In a driverless pallet stacker, the steered drive wheel hangs between two upright cheeks at the front of the frame. This part ties the top of one cheek to the side of the frame. Sizes are from the truck's centreline and the front face of the bulkhead.
- Cheek: outer face at 164, running 227 forward from the bulkhead at its top.
- Side plate: inner face at 396, running only 109 forward.
- The part must hold to cheek, side plate and bulkhead.
- Load: about 3 kN sideways, push or pull, when the wheel scrubs at full grip.
- Cables drop through the front outer corner, 358 out and 170 forward. Keep that clear.
- Height available between neighbours: 103.
- A lug of the plastic front cover lies against the side plate's inner face, at the brace's height. It reaches in to 382, and its rear end is 44 forward of the bulkhead. It must be free to shift 2.5 forward or back, as the cover grows or the frame strays.
- 800 a year, left and right.

The load lies in the plane of the part, so a flat plate does the job without bends or ribs. I cut it by laser from 12 mm S355 and weld it on three edges.

It follows the bulkhead over the full 232 mm between cheek and side plate, and the cheek for 180 mm. At the side plate 30 mm is enough: 3 kN over 30 x 12 mm is 8.3 MPa. Strength would allow a thinner plate.

From there the front edge runs forward at a slant to the cheek, where it ends in a 20 mm flat instead of a sharp point. This slope leaves the outer front corner open for the cables. It also passes close to the cover's lug, and that sets the 30 mm: the lug can move back 5.5 mm before it hits the plate, and needs 2.5. With a 35 mm end it could move only 0.8 mm. The plate has no holes and no handed features, so the left one is the same piece turned over.

The part in CadQuery (millimetres):

```python
"""Cheek brace, right side: x from the truck's centreline, y backward from the bumper's nose (the bulkhead's front face is at 302), z up from the plate's underside."""

import cadquery as cq

SIDE_X = 396
WALL_Y = 302
CHEEK_X = 154
CHEEK_T = 20
BRACE_T = 12


def make_cheek_brace():
    inner = CHEEK_X + CHEEK_T / 2
    return (
        cq.Workplane("XY")
        .polyline([(inner, 122), (inner + 20, 122), (SIDE_X, WALL_Y - 30), (SIDE_X, WALL_Y), (inner, WALL_Y)])  # 30 at the side plate leaves the cover's lug room to shift
        .close()
        .extrude(BRACE_T)
    )


result = make_cheek_brace()
```
